- Guides and insulates the coil where it turns round the end of a stator tooth. One design serves both ends of twelve teeth.
- Datum: end of the steel stack (height 0); x from the motor axis along the tooth.
- Tooth: 4.2 mm wide, x = 15.9 to 24.2. A 1.2 mm hole is at x = 25.4, and a 1 mm dimple stands 0.25 mm up at x = 19.5. Two more like it stand at x = 25.75, 3.8 mm to each side.
- Film 0.2 mm thick lies on both flanks and stands 2 mm beyond the stack.
- Coil: 0.25 mm wire, wound by machine, up to 2.5 mm thick at the outside and 1.8 mm at the inside.
- At the rear end, two 0.8 mm pins at x = 25.4, 2.8 mm apart, take the wire's ends. A circuit board lies 6.4 mm up.
- Phase leads bend past the upper outer corners, to 3.4 mm from the tooth's middle.
- Frame: 27 mm radius. Stator bore, in which the rotor turns: 15 mm radius.
- 2,400,000 a year.

Wire under tension must turn without meeting steel or a sharp edge. A saddle as wide as the tooth, 2.5 mm high and rounded 0.8 mm, lifts it clear; the film laps 2 mm up the saddle's sides. The wire's ends also turn over the top of the outer cheek on their way to the pins. A sharp edge there can cut the enamel, so it is rounded 0.3 mm on the coil's side.

Two cheeks keep the turns from sliding off. The coil tops out at 4.3 mm inside and 5.0 mm outside, so the cheeks are 4.5 and 5.2 mm high. The outer one has its corners bevelled by 3.2 mm to let the phase leads by. Through the whole thickness that is too much for the coil: its rounded corners then stand 0.6 mm above the bevels, and the outermost turns can slip over them. So the 0.4 mm of the cheek's thickness next to the coil is bevelled by only 2.3 mm, which covers the coil's corners with 0.04 mm to spare; the rest keeps its 3.2 mm for the leads.

A post on the yoke has two holes 2.7 mm deep for the pins, and a 1.1 mm peg under it enters the stack. At the other end the holes stay empty, which saves a second mould.

Glass-filled, flame-retardant PBT is stiff enough for thin cheeks. The saddle is cored out from below to walls of 1.1 mm, so it doesn't sink, and the dimple at x = 19.5 finds room there. The other two stand clear, 0.2 mm behind the outer cheek.

The model, in FreeCAD:

```python
"""Tooth end cap."""

import math

import FreeCAD as App
import Part
from FreeCAD import Vector

TOOTH_WIDE = 4.2
SHOE_X = 15.9
YOKE_X = 24.2
PEG_X = 25.4
PEG_D = 1.2
LINER_LAP = 2
COIL_ROUND = 0.5
SADDLE_HIGH, SADDLE_ROUND, SADDLE_WALL = LINER_LAP + COIL_ROUND, 0.8, 1.1
CHEEK, CHEEK_HALF, CHEEK_HIGH, CHEEK_CUT = 0.85, (3.7, 5.2), (4.5, 5.2), 3.2  # inner and outer cheek
LIP_THICK, LIP_CUT, CHEEK_ROUND = 0.4, 2.3, 0.3  # the outer cheek's side next to the coil
TERMINAL_PITCH, TERMINAL_POST = 2.8, 2.3
TERMINALS = [(PEG_X, side * TERMINAL_PITCH / 2) for side in (1, -1)]
TERMINAL_D = 0.8
TERMINAL_IN = 2.7


def make_block(x, half_x, half_y, high, taper):
    """A block on z = 0 whose sides lean in by taper degrees."""
    wires = []
    for z in (0, high):
        inset = z * math.tan(math.radians(taper))
        a, b = half_x - inset, half_y - inset
        corners = [(-a, -b), (a, -b), (a, b), (-a, b), (-a, -b)]
        wires.append(Part.makePolygon([Vector(x + u, v, z) for u, v in corners]))
    return Part.makeLoft(wires, True, True)


def make_slot(pitch, radius, high, taper):
    """A slot along x, on z = 0, with this radius at the bottom and sides that lean in by taper degrees."""
    h = pitch / 2
    wires = []
    for z in (0, high):
        r = radius - z * math.tan(math.radians(taper))
        wires.append(Part.Wire([
            Part.LineSegment(Vector(-h, -r, z), Vector(h, -r, z)).toShape(),
            Part.Arc(Vector(h, -r, z), Vector(h + r, 0, z), Vector(h, r, z)).toShape(),
            Part.LineSegment(Vector(h, r, z), Vector(-h, r, z)).toShape(),
            Part.Arc(Vector(-h, r, z), Vector(-h - r, 0, z), Vector(-h, -r, z)).toShape(),
        ]))
    return Part.makeLoft(wires, True, True)


def make_tooth_end_cap():
    """A saddle for the wire between two cheeks, which carry on the tooth's outline under the liners; z = 0 is the end of the stack."""
    saddle = Part.makeBox(YOKE_X - SHOE_X + CHEEK, TOOTH_WIDE, SADDLE_HIGH,
                          Vector(SHOE_X - CHEEK / 2, -TOOTH_WIDE / 2, 0))
    saddle = saddle.makeFillet(SADDLE_ROUND, [
        e for e in saddle.Edges
        if e.CenterOfMass.z > SADDLE_HIGH - 0.01 and e.BoundBox.XLength > 1
    ])
    cheeks = [
        make_block(x, CHEEK / 2, half, high, 0.5)
        for x, half, high in zip((SHOE_X - CHEEK / 2, YOKE_X + CHEEK / 2), CHEEK_HALF, CHEEK_HIGH)
    ]
    cap = saddle.multiFuse(cheeks).removeSplitter()

    # The outer cheek's corners are cut back to let the phase leads by, but less next to the coil, to hold its outermost turns
    for x, cut in ((YOKE_X - CHEEK, LIP_CUT), (YOKE_X + LIP_THICK, CHEEK_CUT)):
        for y in (-CHEEK_HALF[1], CHEEK_HALF[1]):
            corners = [(cut, 0), (0, cut), (-cut, 0), (0, -cut), (cut, 0)]
            diamond = Part.makePolygon([Vector(x, y + u, CHEEK_HIGH[1] + v) for u, v in corners])
            cap = cap.cut(Part.Face(diamond).extrude(Vector(3 * CHEEK, 0, 0)))

    # A post for the two terminal pins stands on the yoke, with a peg into it
    post_foot = TERMINAL_POST / 2 + CHEEK_HIGH[1] * math.tan(math.radians(0.5))
    post = make_slot(TERMINAL_PITCH, post_foot, CHEEK_HIGH[1], 0.5)
    post.Placement = App.Placement(Vector(PEG_X, 0, 0), App.Rotation(Vector(0, 0, 1), 90))
    cap = cap.fuse(post).removeSplitter()

    # The wire's ends turn over this edge on their way to the pins
    top = [e for e in cap.Edges if e.CenterOfMass.z > CHEEK_HIGH[1] - 0.001]
    cap = cap.makeFillet(CHEEK_ROUND, [min(top, key=lambda e: e.CenterOfMass.x)])

    for x, y in TERMINALS:
        cap = cap.cut(Part.makeCylinder(TERMINAL_D / 2, TERMINAL_IN + 1,
                                        Vector(x, y, CHEEK_HIGH[1] - TERMINAL_IN)))

    peg = Part.makeCylinder(PEG_D / 2 - 0.05, 1.2, Vector(PEG_X, 0, -1.2))
    peg = peg.makeChamfer(0.2, [e for e in peg.Edges if e.CenterOfMass.z < -1.1])
    cap = cap.fuse(peg)

    # The saddle is cored out, and takes the top sheet's dimple
    core_wide = TOOTH_WIDE - 2 * SADDLE_WALL
    core = make_slot(YOKE_X - SHOE_X - 1 - core_wide, core_wide / 2, SADDLE_HIGH - SADDLE_WALL, 1)
    core.translate(Vector((SHOE_X + YOKE_X) / 2, 0, 0))
    return cap.cut(core).removeSplitter()


result = make_tooth_end_cap()
Part.show(result)
```
